This plate ties the tops of four boom clamps together in the body of a spraying drone. Datum: the craft's vertical axis, x right, y to the nose.

- The booms leave on the diagonals. Each clamp has M3 threads 93 and 127 mm out, 23 mm to either side. On its clockwise side, seen from above, two screw heads 5.7 mm across stand up 102 and 118 mm out. The plate must come off without touching those screws.
- M3 posts: (±106, ±42.5) and (±105, 20).
- The flight controller hangs below on M3 buffers at (±33, ±33).
- A receiver sits on top at the centre; its lead goes down near (0, -50).
- Below, at (±9, 52), two M4 screws with 7.6 mm heads hold the battery's leads. They go in from above, with the plate in place.
- The housing's inside is at x = ±114, and 138 mm out on the diagonals.

At full thrust each boom pushes the plate inward with 1.3 kN. Air is damp and carries some pesticide. We need 10,000 a year.

The plate is a strut between four clamps, with many holes that must agree with one another. At 10,000 a year a progressive die pays: it pierces 34 holes and four windows and blanks the outline from 3 mm aluminium 6061-T6.

Each corner reaches out over its clamp as a horn about 60 mm wide. With a 6.4 mm hole taken out, 1,300 N / (53 x 3) = 8 MPa. Further in, two windows and a buffer's hole leave 28 mm between them: 1,300 / (28 x 3) = 15.5 MPa at most, far below the 240 MPa yield. A plate this thin buckles first. Taken as a strip 28 mm wide all the way (I = 28 x 3³ / 12 = 63 mm⁴), 186 mm long between the screws of opposite clamps, which hold its ends flat, it bears 4π² x 69,000 x 63 / 186² = 5.0 kN, nearly four times the load.

Screws into clamps, posts and buffers get 3.4 mm holes. The eight clamp heads get 6.4 mm holes, so the plate lifts off over them while the booms stay clamped. The rear window, 40 x 20 mm, passes the receiver's lead. The front one, of the same size, lets the battery leads' screws and their driver through. The outline is 226 x 239 mm and clears the housing.

Tumbling takes the burr off the edges that wires touch, and black anodising protects the metal from the mist.

The model, in build123d:

```python
"""Upper deck."""

import math
from build123d import *

DIAGONALS = (45, 135, 225, 315)
M3_FREE = 3.4
DECK_T = 3
HEAD_FREE = 6.4
UPPER_DECK = [(113, 77), (68, 122), (36, 70)]
UPPER_WINDOWS = [(-20, 20, 40, 60), (-20, 20, -60, -40), (46, 70, -30, 30), (-70, -46, -30, 30)]
CLAMP_BOLTS = (102, 118)
CLAMP_TAPS = (93, 127)
CLAMP_Y = 23
GEAR_POST, ROOF_POSTS = (106, 42.5), [(105, 20), (-105, 20)]
CONTROL_SCREW = 33
CUT = Mode.SUBTRACT
Z = Vector(0, 0, 1)
SIDES = (1, -1)


def tan(angle):
    return math.tan(math.radians(angle))


def spot(place, *point):
    """A point given in a place's own coordinates."""
    return (place * Pos(*point)).position


def diagonal(angle, out, aside):
    """The x and y of a point beside one of the four booms."""
    return tuple(spot(Rot(0, 0, angle), out, aside, 0))[:2]


LOWER_BOLTS, UPPER_BOLTS = ([diagonal(a, r, s * CLAMP_Y) for a in DIAGONALS for r in CLAMP_BOLTS] for s in SIDES)
INNER_SCREWS, HULL_SCREWS = ([diagonal(a, r, s * CLAMP_Y) for a, s in zip(DIAGONALS, SIDES * 2)] for r in CLAMP_TAPS)
MOUNT_SCREWS = [GEAR_POST] + [diagonal(DIAGONALS[0], r, -CLAMP_Y) for r in CLAMP_TAPS]
GEAR_SCREWS = [(a * x, b * y) for x, y in MOUNT_SCREWS for a in SIDES for b in SIDES]
DECK_SCREWS = INNER_SCREWS + HULL_SCREWS + GEAR_SCREWS + ROOF_POSTS
CONTROL_SCREWS = [(a * CONTROL_SCREW, b * CONTROL_SCREW) for a in SIDES for b in SIDES]


def box(x0, x1, y0, y1):
    return [(x0, y0), (x1, y0), (x1, y1), (x0, y1)]


def halved(half):
    """An outline from its half above the x axis."""
    return half + [(x, -y) for x, y in half[::-1] if y]


def quartered(quarter):
    return halved(quarter + [(-x, y) for x, y in quarter[::-1]])


def inset(points, by):
    """An anticlockwise outline with every side moved inward."""
    corners = [Vector(*p) for p in points]
    normals = [Z.cross(b - a).normalized() for a, b in zip(corners, corners[1:] + corners[:1])]
    return [tuple(p + (m + n) * (by / (1 + m.dot(n))))[:2] for p, m, n in zip(corners, normals[-1:] + normals, normals)]


def sketch(points, r=0, plane=Plane.XY):
    with BuildSketch(plane) as outline:
        Polygon(*points, align=None)
        if r:
            fillet(outline.vertices(), r)
    return outline.sketch


def tiers(points, levels, r=0, plane=Plane.XY, mode=Mode.ADD):
    """An outline lofted through (set back, height) levels."""
    return loft([sketch(inset(points, back), r, plane.offset(z)) for back, z in levels], ruled=True, mode=mode)


def pad(points, z0, z1, r=0, draft=0, plane=Plane.XY, mode=Mode.ADD):
    """An outline extruded from z0 to z1, narrowing by its draft."""
    if draft:
        return tiers(points, [(0, z0), (abs(z1 - z0) * tan(draft), z1)], r, plane, mode)
    return extrude(sketch(points, r, plane.offset(z0)), z1 - z0, dir=plane.z_dir, mode=mode)


def holes(points, d, z0, z1):
    with BuildSketch(Plane.XY.offset(z0)) as circles:
        with Locations(*points):
            Circle(d / 2)
    extrude(circles.sketch, z1 - z0, mode=CUT)


with BuildPart() as deck:
    pad(quartered(UPPER_DECK), 0, DECK_T, 4)
    holes(DECK_SCREWS + CONTROL_SCREWS, M3_FREE, 0, DECK_T)
    holes(UPPER_BOLTS, HEAD_FREE, 0, DECK_T)  # it lifts off while the booms stay clamped
    for window in UPPER_WINDOWS:
        pad(box(*window), 0, DECK_T, 5, mode=CUT)

result = deck.part
```
